Frame of a wire-bending fixture, 12 a year. Datum: middle of the underside; x right, y rear, mm.
- Stand: M12 from below at (±300, ±290); the same points lift all 185 kg.
- Four cylinders, 18.7 kN each, 45 above the plate. M12 at (±62, 245.5/283.5), (104.8/228.8, 203.5/241.5), (±362.5/±400.5, -134.7/-258.7). Keys 16 x 63, 6 deep, across the stroke at (0, 268), (166.8, 226), (±385, -196.7).
- Tool plate: M10 at (±72, 25/135), (±120/±210, -196.7); dowels 10 at (±150, -196.7).
- Reached from below: dowels at (±120, 33/113), (±110/±190, -246.7), (±147.5/±202.5, -146.7); 13 mm screw heads at (0, -72), (±21, -140).
- Cutting block: M12 at (186.2, -20.25/-80.25); key 8 x 40 along x, 4 deep, at (191.2, -5.25).
- Cutter guide: M8 from below at (159.8, 8/80); dowels 8 at (162.3, -7/95).
- Everything else weighs 95 kg; the limit is 220.

The mass limit rules out 30 mm plate. At 25 mm the fixture would pass with 207 kg, but 20 mm is enough and lighter to lift. At 880 x 650 x 20 mm the plate weighs 90 kg and the fixture about 185; at 30 mm it would be 230. Twenty millimetres still give the M12 stand screws a full thread.

Mild steel S235 is enough, as nothing slides on the plate. It is flame-cut, stress-relieved and then milled and drilled. The outline stays a plain rectangle that reaches 35 mm or more past the outermost screws.

Each cylinder pushes on a key, so its screws only hold it down against tipping: 18,700 N over the round-ended key's 953 mm² is 20 MPa in shear. The guide's screw heads are sunk 9 mm from below, so the plate lies flat on the stand. Holes of 5 mm under the dowels let a drift through, and 16 mm holes let the 13 mm screw heads out.

The dowel holes for tool plate and guide come last, drilled and reamed through those pieces once they are lined up.

CAD program (build123d, mm):

```python
"""Base plate."""

import math
from build123d import *

WIRE_D = 6.5
FEED_ROOM = 0.5  # between the fed wire and the mandrel's crown
FOLD_ROOM = 6.7  # between the mandrel and the side slides; less would draw the ring so tight that it sticks
RING_GAP = 4  # as released
SPRINGBACK = 1  # at the end of each leg
NEUTRAL_FIBRE = 0.43  # in the ring's two corners, as a share of the wire's diameter
CLEARANCE = {6: 6.6, 8: 9, 10: 11, 12: 13.5}  # ISO 273 medium
COUNTERBORE = {8: (15, 9), 10: (18, 11), 12: (20, 13)}  # diameter, depth
DOWEL_L = {6: 40, 8: 24, 10: 30, 12: 40}  # ISO 8734
DOWEL_UNDER = 0.02  # a stock undersize reamer for the hole that keeps the dowel
DOWEL_IN = 12  # in a blind hole
KNOCK_OUT_D = 5  # under a dowel, for the air and for a drift
DOWEL_REAMED = 0.5
KEY_SIZES = {8: (7, 40), 16: (10, 63)}  # DIN 6885 A, by its width: height, length
KEY_SEAT = {8: 4, 16: 6}  # deep, in the base
DRILL_POINT = 118
BASE_L = 880
BASE_W = 650
BASE_T = 20
STAND_PITCH = (600, 580)  # four threads: eye bolts DIN 580 lift the fixture by them, then the stand's screws hold it from below
STAND_SCREW = 12
ACCESS_D = 16  # the mandrel's screws come out through the base
MANDREL_Y = -86  # centre of the nose
MANDREL_R = 34
MANDREL_L = 74  # from that centre to the flat face
MANDREL_CORNER_R = 3.5
CROWN_DROP = 2  # the wire arches over the lowered crown; the notch presses it back, and it then springs the legs inward
CROWN_R = 55
FLANK_R = 800  # the flanks are 0.9 hollow and bend the legs back to their slant
MANDREL_SCREWS = [(0, 14), (-21, -54), (21, -54)]  # from below
U_BACK = 129  # from the centre of the notch
WRAP_TRAVEL = 120  # until notch and nose are concentric
SIDE_L = 229
SIDE_W = 60
SIDE_NOSE_X = 51
RAIL_W = 50
RAIL_HOLE_EDGE = 20  # from the outer face and from the ends
MAIN_RAIL_L = 200
FRONT_RAIL_L = 200
REAR_RAIL_L = 150
SIDE_LIP = 10
PLATE_L = 500
PLATE_T = 20
PLATE_BACK = 173
STEM_W = 280
PLATE_SCREW = 10
PLATE_DOWEL = 10
BAR = 36  # square
SOCKET_L = 40  # the end that takes the rod
BLADE_W = 22
CUTTER_HEAD_Y = 193
CUT_GAP = 0.4
BLOCK_W = 30
BLOCK_SCREW = 12
BLOCK_SCREWS = [(0, -30), (0, 30)]
BLOCK_KEY, BLOCK_KEY_AT = 8, 45
GUIDE_Y = 44
GUIDE_SCREW = 8
GUIDE_SCREWS = [(-7, -36), (-7, 36)]
GUIDE_DOWEL = 8
GUIDE_DOWELS = [(-4.5, -51), (-4.5, 51)]
SQUARE = 90
HEAD_L = 59
FOOT_SPAN = 124
FOOT_PITCH = 38
FOOT_SCREW = 12  # its low head clears the fitting in the port above it
FOOT_KEY, FOOT_KEY_AT = 16, 33  # behind the front face
ROD_OUT = 32  # shoulder ahead of the head
BED_Z = BASE_T + PLATE_T
AXIS_Z = BASE_T + SQUARE / 2
PLATE_DOWEL_IN = DOWEL_L[PLATE_DOWEL] / 2
CROWN_Y = MANDREL_R - CROWN_DROP  # from the centre of the nose
CROWN_CENTRE = CROWN_R - CROWN_Y
WIRE_Y = MANDREL_Y + CROWN_Y + FEED_ROOM + WIRE_D / 2
U_Y = MANDREL_Y + WRAP_TRAVEL
SIDE_Y = MANDREL_Y - MANDREL_L - FOLD_ROOM - SIDE_W / 2
SIDE_RAIL_SPAN = SIDE_W / 2 - SIDE_LIP + RAIL_W  # from the slide's axis to a rail's outer face
MAIN_HEAD_Y = U_Y + U_BACK + SOCKET_L + ROD_OUT
SIDE_HEAD_X = SIDE_NOSE_X + SIDE_L + SOCKET_L + ROD_OUT
BLADE_FACE = BLADE_W - BAR / 2
KNEE_Y = (CROWN_R**2 - MANDREL_R**2 - CROWN_CENTRE**2) / (2 * CROWN_CENTRE)  # where crown and nose meet
BOW_L = 2 * (CROWN_R * math.acos((KNEE_Y + CROWN_CENTRE) / CROWN_R) + MANDREL_R * math.asin(KNEE_Y / MANDREL_R))
FLANK_SLANT = math.asin(MANDREL_L / FLANK_R)
FLAT_L = 2 * (MANDREL_R + FLANK_R * (1 - math.cos(FLANK_SLANT)))
FOLD = math.pi / 2 + FLANK_SLANT
FOLD_DEDUCTION = MANDREL_CORNER_R * (2 * math.tan(FOLD / 2) - FOLD) + FOLD * (0.5 - NEUTRAL_FIBRE) * WIRE_D
HELD_GAP = RING_GAP - 2 * SPRINGBACK
BLANK_L = round(BOW_L + 2 * FLANK_R * FLANK_SLANT + FLAT_L + math.pi * WIRE_D - 2 * FOLD_DEDUCTION - HELD_GAP, 1)
CUTTER_X = round((BLANK_L - CUT_GAP) / 2 - BLADE_FACE, 1)
BLOCK_X = CUTTER_X + BLADE_FACE + CUT_GAP + BLOCK_W / 2
FOOT_HOLES = [(side * FOOT_SPAN / 2, (HEAD_L + k * FOOT_PITCH) / 2) for k in (-1, 1) for side in (-1, 1)]  # across, and behind the front face
PLATE_SCREWS = [(side * x, y) for side in (-1, 1) for x, y in ((72, 135), (72, 25), (120, SIDE_Y), (210, SIDE_Y))]  # under the slides
PLATE_DOWELS = [(-150, SIDE_Y), (150, SIDE_Y)]
STATIONS = [
    Location((0, MAIN_HEAD_Y, AXIS_Z), -90),
    Location((CUTTER_X, CUTTER_HEAD_Y, AXIS_Z), -90),
    Location((-SIDE_HEAD_X, SIDE_Y, AXIS_Z), 0),
    Location((SIDE_HEAD_X, SIDE_Y, AXIS_Z), 180),
]
FEET = [station * Pos(-back, across, -SQUARE / 2) for station in STATIONS for across, back in FOOT_HOLES]
KEYS = {FOOT_KEY: [station * Location((-FOOT_KEY_AT, 0, -SQUARE / 2 - KEY_SEAT[FOOT_KEY]), 90) for station in STATIONS],
        BLOCK_KEY: [Pos(BLOCK_X + (KEY_SIZES[BLOCK_KEY][1] - BLOCK_W) / 2, WIRE_Y + BLOCK_KEY_AT, BASE_T - KEY_SEAT[BLOCK_KEY])]}
MAIN_RAILS = [Location((side * STEM_W / 2, PLATE_BACK - MAIN_RAIL_L / 2, BED_Z), side * 90) for side in (-1, 1)]
FRONT_RAILS = [Location((side * (PLATE_L - FRONT_RAIL_L) / 2, SIDE_Y - SIDE_RAIL_SPAN, BED_Z), 0) for side in (-1, 1)]
REAR_RAILS = [Location((side * (PLATE_L - REAR_RAIL_L) / 2, SIDE_Y + SIDE_RAIL_SPAN, BED_Z), 180) for side in (-1, 1)]
UP = (Align.CENTER, Align.CENTER, Align.MIN)
DOWN = (Align.CENTER, Align.CENTER, Align.MAX)


def rail_dowels(length):
    return [(k * (length / 2 - RAIL_HOLE_EDGE) / 2, RAIL_HOLE_EDGE) for k in (-1, 1)]


def on_rails(pair, points):
    """Points of the right rail of a pair, and their mirror images on the left one."""
    return [place * Pos(side * x, y) for side, place in zip((-1, 1), pair) for x, y in points]


*REAR_DOWELS, BRIDGE_AT = rail_dowels(REAR_RAIL_L)
RAIL_DOWELS = on_rails(MAIN_RAILS, rail_dowels(MAIN_RAIL_L)) + on_rails(FRONT_RAILS, rail_dowels(FRONT_RAIL_L)) + on_rails(REAR_RAILS, REAR_DOWELS)
BRIDGE_DOWELS = on_rails(REAR_RAILS, [BRIDGE_AT])


def underneath(points, x0=0, y0=0):
    """Places on the underside of a piece, facing down."""
    return [Location((x0 + x, y0 + y, 0), (180, 0, 0)) for x, y in points]


def turned(*points):
    """Half a section, as (radius, z), to revolve about z."""
    with BuildSketch(Plane.XZ) as half:
        with BuildLine():
            Polyline(*points, close=True)
        make_face()
    return half.sketch


def blind_hole(drill, drill_depth, d=None, depth=None):
    """A drilled hole with its point, along -z, tapped or reamed to d for the given depth."""
    point = drill / 2 / math.tan(math.radians(DRILL_POINT / 2))
    with BuildPart() as hole:
        revolve(turned((0, 0), (drill / 2, 0), (drill / 2, -drill_depth), (0, -drill_depth - point)), Axis.Z)
        if d:
            Cylinder(d / 2, depth, align=DOWN)
    return hole.part


def counterbore(d):
    """Sizes of the hole for a sunk socket screw."""
    return CLEARANCE[d] / 2, COUNTERBORE[d][0] / 2, COUNTERBORE[d][1]


with BuildPart() as base:
    Box(BASE_L, BASE_W, BASE_T, align=UP)
    with Locations(*FEET):
        Hole(FOOT_SCREW / 2)
    for width, places in KEYS.items():
        with BuildSketch(*places):
            SlotOverall(KEY_SIZES[width][1], width)
        extrude(amount=KEY_SEAT[width], mode=Mode.SUBTRACT)
    with Locations(*PLATE_SCREWS):
        Hole(PLATE_SCREW / 2)
    with Locations((BLOCK_X, WIRE_Y)), Locations(*BLOCK_SCREWS):
        Hole(BLOCK_SCREW / 2)
    with Locations((CUTTER_X, GUIDE_Y, BASE_T)), Locations(*GUIDE_DOWELS):
        add(blind_hole(GUIDE_DOWEL - DOWEL_UNDER, DOWEL_IN + DOWEL_REAMED), mode=Mode.SUBTRACT)
        Hole(KNOCK_OUT_D / 2)
    with Locations((0, 0, BASE_T)), Locations(*PLATE_DOWELS):
        add(blind_hole(PLATE_DOWEL - DOWEL_UNDER, PLATE_DOWEL_IN + DOWEL_REAMED), mode=Mode.SUBTRACT)
    with Locations(*PLATE_DOWELS, *RAIL_DOWELS, *BRIDGE_DOWELS):
        Hole(KNOCK_OUT_D / 2)
    with Locations(*underneath(MANDREL_SCREWS, y0=MANDREL_Y)):
        Hole(ACCESS_D / 2)
    with Locations(*underneath(GUIDE_SCREWS, CUTTER_X, GUIDE_Y)):
        CounterBoreHole(*counterbore(GUIDE_SCREW))
    with GridLocations(*STAND_PITCH, 2, 2):
        Hole(STAND_SCREW / 2)

result = base.part
```
